The upper shell of an inspection drone keeps drizzle and dust off its electronics and is needed 3,000 times a year. Measured from the centreline of its seam with the lower shell (y to the tail, z up), it follows an outline through (±37, −106), (±68, −53) and (±73.5, 60) to a flat tail 102 mm wide at y 92, rests on M3 standoffs that end at z −2 at (±58, −22) and (±60.2, 28), and covers a 28 mm square satellite receiver at y −33 up to z 39 and a 38 mm square flight controller at y 6 up to z 35. An 80 mm wide battery passes the tail up to z 18.6, two 13 mm knobs screw into M5 bosses at x ±53, y 0, z 11, a panel 64 mm wide and 66 long lies on the nose, and a fan under it, rated 4 m³/h in free air, draws from outside: through two foam filters 1.5 mm thick, bonded behind this shell's air openings, and a duct bonded into its nose. A foam gasket 1.5 mm thick, squeezed to 1.05, seals the seam.

The receiver sets the height. A hump that rises 48 mm over the seam, with a 1.4 mm wall, leaves about 7 mm above it. The form is curved and full of seats, so I mould it in PC-ABS and paint it.

A lip 2.8 mm high reaches down past the gasket, 1.75 mm into the lower shell, and locates the two. The four screws stand in wells 6.4 mm wide, where 3 mm of plastic lies between screw head and standoff; the load goes straight down and the hump isn't squeezed. Each knob has a round pocket with a flat floor, and a hole for its stem.

Air comes in through two niches beside the nose panel. They run straight back from the slanted cheeks, so one slide forms both, and the openings are in their back walls, above a floor that falls slightly to the front. A bar and a sill cross each opening and leave about 58 mm² of it free. The fan's full 4 m³/h would pass the two at 9.6 m/s and take 55 Pa; a fan gives its free-air flow only against no pressure, so less comes through. The 6 W radio that it cools needs 1.2 m³/h if the air is to warm by no more than 15 K: that is 2.9 m/s and 5 Pa, before the losses at the edges and in the filters. The flow must be measured on a first canopy with its filters in; if it falls short, bar and sill go, which opens 97 mm² a side. The nose is a flat 39° slope for the panel, with two webs behind it that take the panel's screws.

The part in FreeCAD (millimetres):

```python
"""Canopy. The seam with the lower shell is at z = 197."""

import math
import FreeCAD as App
import Part
from FreeCAD import Vector

SIDES = (1, -1)
M3_CLEAR = 3.4
PILOT = 1.7
PILOT_DEPTH = 9
WALL = 1.4
DRAFT = 1
DEEP_DRAFT = 0.6
CREST = 2
ARM_Z = 160
FOOT_FLATS = 20
UPPER_Z = ARM_Z + FOOT_FLATS / 2
SEAM_Z = 197
NOSE_Y, TAIL_Y = -106, 92
HULL_PLAN, HULL_CORNER = [(37, NOSE_Y), (68, -53), (73.5, 60), (44, TAIL_Y + 10)], 13  # at the rim; the tail is cut off square
LIP_OUT = 3.6
LIP_IN = 4.8
LIP_H = 2.8
SKIRT_Z, SKIRT_IN, HUMP_IN = 204, 7, 3.4
BEADS_Z, BEAD, BEADS_Y = (206.5, 210.5), (1.6, 0.6), (-48, 62)  # two beads along the hump's foot: width and height, ends
HUMP_Z = 190
HUMP = [(-110, 58, 243, 2.6), (-76, 60, 245, 2.7), (-42, 61, 245, 2.7), (-8, 61, 243, 2.6), (26, 60, 238, 2.7), (60, 57, 231, 3), (94, 52, 223, 4)]  # y, half width, top, fullness
BROW_Z = 198.5
SLOPE = 39
PANEL_L = 68
PANEL_LOW = 32
PANEL_HIGH = 27
PANEL_SCREW = (10, 11)
CHEEK_FOOT = (63, -56)
INTAKE_X, INTAKE_BACK, INTAKE_FLOOR, INTAKE_LEAN, INTAKE_RIM = 35, -66, 205.2, 8, (1.6, 1.2)  # a niche that runs straight back from each cheek: inner wall, back wall and floor; its rim's width and height
BAR_X, SILL_Z, BAR_W, SILL_H, BAR_OUT, SILL_OUT = 40.5, 211.2, 2.6, 3.2, 4, 7  # the upright bar and the sill before the opening in its back wall
OPENING_EDGE = (0.8, 2.2)
RIDGE, RIDGE_AT, RIDGE_Z = (18, 26), (19, -37), 248
CANOPY_SCREWS, CANOPY_POST, CANOPY_SEAT, CANOPY_BOSS_D, CANOPY_WELL_D = [(58, -22), (60.2, 28)], 25, 198, 8.8, 6.4  # on M3 standoffs, in wells of the hump
KNOB_Z = 208
KNOB_SEAT = 61
KNOB_D = 13
KNOB_THREAD = 5
KNOB_WASHER, KNOB_WASHER_SQUEEZE = (5, 11, 1), 0.2  # rubber; it keeps the knob from shaking loose
KNOB_FLOOR = KNOB_SEAT - KNOB_WASHER[2] + KNOB_WASHER_SQUEEZE
BATTERY, BATTERY_Z, BATTERY_R, TRAY_PLAY = (80, 155, 42.6), 173, 4, 0.4  # at the case's mouth
CASE_DRAFT = 0.5
BATTERY_SEAL = TAIL_Y + 1
CAP_SKIRT = 7
BATTERY_BACK = BATTERY_SEAL + CAP_SKIRT


def mirrored(half):
    """A closed outline from its right half."""
    return [*half, *[(-x, y) for x, y in reversed(half)]]


def both(*right):
    """Shapes on the right and their mirror images on the left."""
    return [*right, *[shape.mirror(Vector(0, 0, 0), Vector(1, 0, 0)) for shape in right]]


def lean(depth, angle=DRAFT):
    """What a drafted wall gains over that depth."""
    return depth * math.tan(math.radians(angle))


def rounded(points, radius, inset=0):
    """The wire of a convex polygon with round corners, moved inwards by the inset."""
    arcs = []
    for k, corner in enumerate(points):
        back = (points[k - 1] - corner).normalize()
        ahead = (points[(k + 1) % len(points)] - corner).normalize()
        middle = (back + ahead).normalize()
        half = middle.getAngle(back)
        centre = corner + middle * (radius / math.sin(half))
        start, end = [centre + (corner + way * (radius / math.tan(half)) - centre) * ((radius - inset) / radius) for way in (back, ahead)]
        arcs.append((start, centre - middle * (radius - inset), end))
    edges = []
    for k, arc in enumerate(arcs):
        edges.append(Part.Arc(*arc).toShape())
        edges.append(Part.LineSegment(arc[2], arcs[(k + 1) % len(arcs)][0]).toShape())
    return Part.Wire(edges)


def tapered_block(at, size, radius, z, height, taper):
    """An upright block with round corners that narrows from z on."""
    x, y, half_x, half_y = at[0], at[1], size[0] / 2, size[1] / 2
    wires = []
    for level, inset in ((z, 0), (z + height, lean(abs(height), taper))):
        corners = [Vector(x - half_x, y - half_y, level), Vector(x + half_x, y - half_y, level), Vector(x + half_x, y + half_y, level), Vector(x - half_x, y + half_y, level)]
        wires.append(rounded(corners, radius, inset))
    return Part.makeLoft(wires, True, True)


def facing(point, normal):
    """A plane through the point; its z is the normal."""
    return App.Placement(point, App.Rotation(Vector(0, 0, 1), normal))


def offset(plane, distance):
    """The plane moved along its normal."""
    return plane * App.Placement(Vector(0, 0, distance), App.Rotation())


def above(plane):
    """A block that fills the space on the upper side of a plane."""
    return Part.makeBox(1000, 1000, 500, Vector(-500, -500, 0)).transformed(plane.toMatrix())


FRONT = App.Placement(Vector(0, NOSE_Y, BROW_Z), App.Rotation(Vector(1, 0, 0), SLOPE))  # the canopy's sloping face


def outline_of(inset, z):
    """The fuselage's rim from above, before the tail is cut off."""
    return rounded([Vector(x, y, z) for x, y in mirrored(HULL_PLAN)], HULL_CORNER, inset)


def battery_section(y, play):
    """The case across its length: it tapers to the front over a level floor."""
    less = lean(BATTERY_BACK - y, CASE_DRAFT)
    half, low, high = BATTERY[0] / 2 - less + play, BATTERY_Z - play, BATTERY_Z + BATTERY[2] - 2 * less + play
    return rounded([Vector(-half, y, low), Vector(half, y, low), Vector(half, y, high), Vector(-half, y, high)], BATTERY_R + play)


def battery_mouth():
    """The opening in the tail, half in the hull and half in the canopy."""
    return Part.makeLoft([battery_section(TAIL_Y + 1, TRAY_PLAY + 0.1), battery_section(TAIL_Y - 7, TRAY_PLAY)], True, True)


def hump(wall):
    """The hump, lofted along the craft through full arches."""
    arches = []
    turns = [math.pi * (1 - math.cos(math.pi * k / 14)) / 4 + math.pi * k / 28 for k in range(15)]
    for y, half, top, fullness in HUMP:
        spots = []
        for t in turns:
            grow = (abs(math.cos(t)) ** fullness + abs(math.sin(t)) ** fullness) ** (-1 / fullness)
            spots.append(Vector((half - wall) * math.cos(t) * grow, y, HUMP_Z + (top - HUMP_Z - wall) * math.sin(t) * grow))
        arch = Part.BSplineCurve()
        arch.interpolate(Points=spots, Parameters=turns)
        arches.append(Part.Wire([arch.toShape(), Part.LineSegment(spots[-1], spots[0]).toShape()]))
    return Part.makeLoft(arches, True, False, False, 8)


def cheek(side):
    """The plane of the slanted face beside the front panel."""
    points = [FRONT.multVec(Vector(side * (PANEL_LOW + 1.5), 0, 0)), FRONT.multVec(Vector(side * (PANEL_HIGH + 1.5), PANEL_L, 0)), Vector(side * CHEEK_FOOT[0], CHEEK_FOOT[1], BROW_Z)]
    foot = points[2] - points[0]
    return facing(points[0], foot.cross(points[1] - points[0]) * side)


def crown(wall):
    """The canopy's form, or with a wall the room in it."""
    form = hump(wall)
    if not wall:
        outside = hump(-BEAD[1])
        beads = [outside.common(Part.makeBox(200, BEADS_Y[1] - BEADS_Y[0], BEAD[0], Vector(-100, BEADS_Y[0], z - BEAD[0] / 2))) for z in BEADS_Z]
        form = form.fuse(beads).removeSplitter()
    inset = HUMP_IN + wall + 0.1
    form = form.common(Part.makeLoft([outline_of(inset, SEAM_Z + 1), outline_of(inset + lean(60, CREST), SEAM_Z + 61)], True, True))
    for side in SIDES:
        form = form.cut(above(offset(cheek(side), -wall)))

    top = RIDGE_Z - wall
    ridge = tapered_block(RIDGE_AT, [size + 2 * (lean(12, CREST) - wall) for size in RIDGE], 7.5 - wall, top - 16, 16, CREST)
    ridge = ridge.makeFillet(3.5 - wall, [e for e in ridge.Edges if e.CenterOfMass.z > top - 0.01])
    form = form.fuse(both(ridge)).removeSplitter()

    if wall:  # inside the lip and the skirt
        inset = LIP_IN + wall - WALL
        levels = [(SEAM_Z - LIP_H - 1, inset - 0.1), (BROW_Z + 1.2, inset + 0.05), (SKIRT_Z - wall, SKIRT_IN + 0.65 * wall)]
    else:
        levels = [(SEAM_Z, 0), (BROW_Z, 0), (SKIRT_Z + 1, SKIRT_IN * (SKIRT_Z + 1 - BROW_Z) / (SKIRT_Z - BROW_Z))]
    skirt = Part.makeLoft([outline_of(inset, z) for z, inset in levels], True, True)
    for side in () if wall else SIDES:  # the skirt's ledge falls to both sides
        skirt = skirt.cut(above(facing(Vector(side * HUMP[2][1], 0, SKIRT_Z), Vector(side * lean(1, DEEP_DRAFT), 0, 1))))
    form = form.fuse(skirt).removeSplitter()
    form = form.cut(above(offset(FRONT, -wall)))
    return form.cut(above(facing(Vector(0, TAIL_Y - 1.2 * wall, SEAM_Z), Vector(0, 1, lean(1, DRAFT) if wall else 0))))


INTAKE_WALL = App.Placement(Vector(0, INTAKE_BACK, INTAKE_FLOOR), App.Rotation(Vector(1, 0, 0), 90 - INTAKE_LEAN))  # the back wall of both niches


def intake_niche(grow):
    """The niche in the right cheek, open to the front; with grow, the outside of its walls."""
    sections = []
    for y in (INTAKE_BACK + 8, INTAKE_BACK - 40):
        inner, floor = INTAKE_X - grow + lean(y - INTAKE_BACK, DEEP_DRAFT), INTAKE_FLOOR - grow + lean(y - INTAKE_BACK, DEEP_DRAFT)
        outline = [(inner, floor), (70, floor), (70, floor + 32), (inner - lean(32, CREST), floor + 32), (inner, floor)]
        sections.append(Part.makePolygon([Vector(x, y, z) for x, z in outline]))
    return Part.makeLoft(sections, True, True).common(above(offset(INTAKE_WALL, -grow)))


def meet(*planes):
    """The point that three planes share."""
    a, b, c = [plane.Rotation.multVec(Vector(0, 0, 1)) for plane in planes]
    p, q, r = [plane.Base for plane in planes]
    return (b.cross(c) * a.dot(p) + c.cross(a) * b.dot(q) + a.cross(b) * c.dot(r)) * (1 / a.dot(b.cross(c)))


def intake_opening():
    """The triangle that is open in a niche's back wall."""
    slant = offset(cheek(1), -OPENING_EDGE[1])
    inner = facing(Vector(INTAKE_X + OPENING_EDGE[0] - 0.4, 0, 0), Vector(1, 0, 0))
    floor = facing(Vector(0, 0, INTAKE_FLOOR + OPENING_EDGE[0]), Vector(0, 0, 1))
    return Part.Face(rounded([meet(INTAKE_WALL, *pair) for pair in ((inner, floor), (floor, slant), (slant, inner))], 1))


def intake_panes():
    """The ways for the air, between bar and sill."""
    middle, sill_h, bar_w = SILL_Z - INTAKE_FLOOR, SILL_H + 0.6, BAR_W + 0.4
    sill = Part.makePlane(200, sill_h, Vector(-100, middle - sill_h / 2, 0))
    bar = Part.makePlane(bar_w, 40, Vector(BAR_X - bar_w / 2, middle, 0))
    panes = intake_opening()
    for strip in (sill, bar):
        panes = panes.cut(strip.transformed(INTAKE_WALL.toMatrix()))
    reach = WALL + 0.6
    return panes.translated(Vector(0, -reach, 0)).extrude(Vector(0, 2 * reach, 0))


def intake_bar(x, z, width, height, back, length):
    """A bar that runs forward from its back and narrows; x and z are its low corner."""
    less = lean(length, CREST)
    return Part.makeWedge(x + less, back - length, z + less, z, x, x + width - less, back, z + height - less, z + height, x + width)


def intake_bars():
    sill = intake_bar(INTAKE_X + 12 - 13, SILL_Z - SILL_H / 2, 26, SILL_H, INTAKE_BACK + 1.5, SILL_OUT + 1.5)
    upright = intake_bar(BAR_X - BAR_W / 2, SILL_Z, BAR_W, 22, INTAKE_BACK + 4, BAR_OUT + 4)
    bars = sill.fuse(upright).removeSplitter()
    bars = bars.cut(above(offset(cheek(1), -0.5)))
    return bars.common(above(offset(INTAKE_WALL, -WALL / 2)))


def intake_rim():
    """A raised border round the niche."""
    face = cheek(1)
    inner = facing(Vector(INTAKE_X - INTAKE_RIM[0] - 0.4, 0, 0), Vector(1, 0, 0))
    floor = facing(Vector(0, 0, INTAKE_FLOOR - 0.9), Vector(0, 0, 1))
    back = offset(INTAKE_WALL, -INTAKE_RIM[0] - 0.3)
    spots = [meet(face, *pair) - Vector(0, 0, 0.5) for pair in ((inner, floor), (floor, back), (back, inner))]
    return Part.Face(Part.makePolygon([*spots, spots[0]])).extrude(Vector(0, 0, INTAKE_RIM[1] + 0.5))


def canopy_wells(diameter, floor):
    """The screws' wells, or the bosses round them."""
    return both(*[Part.makeCone(diameter / 2, diameter / 2 + lean(36, DEEP_DRAFT), 36, Vector(x, y, floor)) for x, y in CANOPY_SCREWS])


def canopy_room(wall):
    """The room under the canopy, round the niches, the wells and the knobs' seats."""
    room = crown(wall)
    room = room.cut(both(intake_niche(wall)))
    room = room.cut(canopy_wells(CANOPY_BOSS_D + 2 * (wall - WALL), UPPER_Z + CANOPY_POST + WALL - wall))
    return room.cut(both(Part.makeCylinder(KNOB_D / 2 + 0.8 + wall, 12, Vector(KNOB_FLOOR - wall, 0, KNOB_Z), Vector(1, 0, lean(1, CREST)))))


def knob_pockets():
    """Round each knob, and the hole for its stem."""
    pocket = Part.makeCone(KNOB_D / 2 + 0.6, KNOB_D / 2 + 0.6 + lean(15), 15, Vector(KNOB_FLOOR, 0, KNOB_Z), Vector(1, 0, 0))
    stem = Part.makeCylinder(KNOB_THREAD / 2 + 0.5, 4, Vector(KNOB_FLOOR - 4, 0, KNOB_Z), Vector(1, 0, 0))
    return both(pocket.fuse(stem))


def canopy_shell():
    """As moulded, before the pilot holes for the panel's screws."""
    # lip that locates it in the hull
    lip = Part.Face(outline_of(LIP_OUT, SEAM_Z)).extrude(Vector(0, 0, -LIP_H))
    lip = lip.cut(above(facing(Vector(0, TAIL_Y - 4, SEAM_Z), Vector(0, 1, 0))))
    canopy = crown(0).fuse(lip).removeSplitter()
    seat = Part.makeCone(KNOB_D / 2 - 0.2, KNOB_D / 2 - 0.5, 4, Vector(KNOB_FLOOR, 0, KNOB_Z), Vector(-1, 0, 0))
    seat = Part.makeCone(KNOB_D / 2 - 0.2, KNOB_D / 2 - 0.5, 4, Vector(KNOB_FLOOR - 4, 0, KNOB_Z), Vector(1, 0, 0))
    canopy = canopy.fuse(both(seat)).removeSplitter()
    canopy = canopy.fuse(both(intake_rim())).removeSplitter()
    canopy = canopy.cut(canopy_room(WALL))

    canopy = canopy.cut(both(intake_niche(0)))
    canopy = canopy.fuse(both(intake_bars())).removeSplitter()
    canopy = canopy.cut(both(intake_panes()))

    canopy = canopy.cut(canopy_wells(CANOPY_WELL_D, CANOPY_SEAT))
    canopy = canopy.cut(both(*[Part.makeCylinder(M3_CLEAR / 2, 10, Vector(x, y, SEAM_Z - 5)) for x, y in CANOPY_SCREWS]))
    canopy = canopy.cut(knob_pockets())

    # opening behind the panel
    corners = mirrored([(PANEL_LOW - 7, 25), (PANEL_HIGH - 6, PANEL_L - 12)])
    opening = Part.Face(rounded([FRONT.multVec(Vector(x, y, 1)) for x, y in corners], 4))
    canopy = canopy.cut(opening.extrude(Vector(0, 0, -4)))

    # two webs take the panel's screws
    web = tapered_block((PANEL_SCREW[0], NOSE_Y + 10.5), (4.6, 13), 2, BROW_Z + 14, -14, DRAFT)
    web = web.cut(above(offset(FRONT, -WALL / 2)))
    canopy = canopy.fuse(both(web)).removeSplitter()
    return canopy.cut(battery_mouth())


def make_canopy():
    pilot = Part.makeCylinder(PILOT / 2, PILOT_DEPTH + 2, FRONT.multVec(Vector(PANEL_SCREW[0], PANEL_SCREW[1], 0)), FRONT.Rotation.multVec(Vector(0, 0, -1)))
    return canopy_shell().cut(both(pilot)).removeSplitter()


result = make_canopy()
Part.show(result)
```
